A lift actuator hangs between two deck rails and must tilt by about 19° as its arm rises. One of these parts carries it at each side. Distances are from the actuator's middle plane, outward; mm.

- Actuator: plain flanged bush, 8 mm bore, from 27 to 34.
- Deck rail: M10 x 1 thread from 35 to 46; beyond it a 12 mm recess, whose mouth in a sloping face is at 52 on the axis. Access is only from there.
- The two parts together also set the actuator's place across the deck, with slight side play.
- Load: the actuator's peak force of 1.5 kN, square to the axis and 16 to one side of the middle plane.
- Sewage, grit, and rare removal for service.
- Quantity: 80 a year.

Since the rail can only be reached from outside, pivot and fastener become one headless screw, turned from cold-drawn 316 bar and passivated. 316 stands up to sewage without a coating that the bush would wear through.

The journal is 7.96 mm across and 7 mm long, to fill the bush. The force runs 16 mm off the middle, so the nearer screw takes 1500 × (30.5 + 16) / 61 = 1140 N. From the middle of the bush to the shoulder there are 3.65 mm, so the root bends with 1140 × 3.65 / 49.5 = 84 MPa. The bush sees 1140 / (8 × 7) = 20 MPa.

The shoulder where the M10 × 1 thread begins stands 34.15 mm from the middle plane. That leaves 0.15 mm beside each bush flange, so the pair centres the actuator without clamping it. The outer end stops at 48 mm, 4 mm inside the recess's mouth on the axis, and has a slot 1.6 mm wide and 1.8 mm deep for a screwdriver. Threadlocker holds the setting.

The part in CadQuery (millimetres):

```python
"""Trunnion screw. z runs outward from the floor of the rail's recess, which is 46 from the actuator's middle plane."""

import cadquery as cq

LEAD_IN = 0.5

TRUNNION_SEAT = 46
CASE_Y = 33
TRUNNION_D = 8
TRUNNION_END = CASE_Y + 1.15 - TRUNNION_SEAT

r, end = TRUNNION_D / 2 - 0.02, TRUNNION_END

# M10 x 1; the two set the actuator's place across the deck
screw = (
    cq.Workplane("XZ")
    .polyline([(0, end - 7), (r - LEAD_IN, end - 7), (r, end - 7 + LEAD_IN), (r, end), (4.4, end), (5, end + 0.6), (5, 1.4), (4.4, 2), (0, 2)])
    .close()
    .revolve(360, (0, 0, 0), (0, 1, 0))
)
screw = screw.cut(cq.Workplane("XY").workplane(offset=0.2).rect(1.6, 12).extrude(2 - 0.2))

result = screw
```
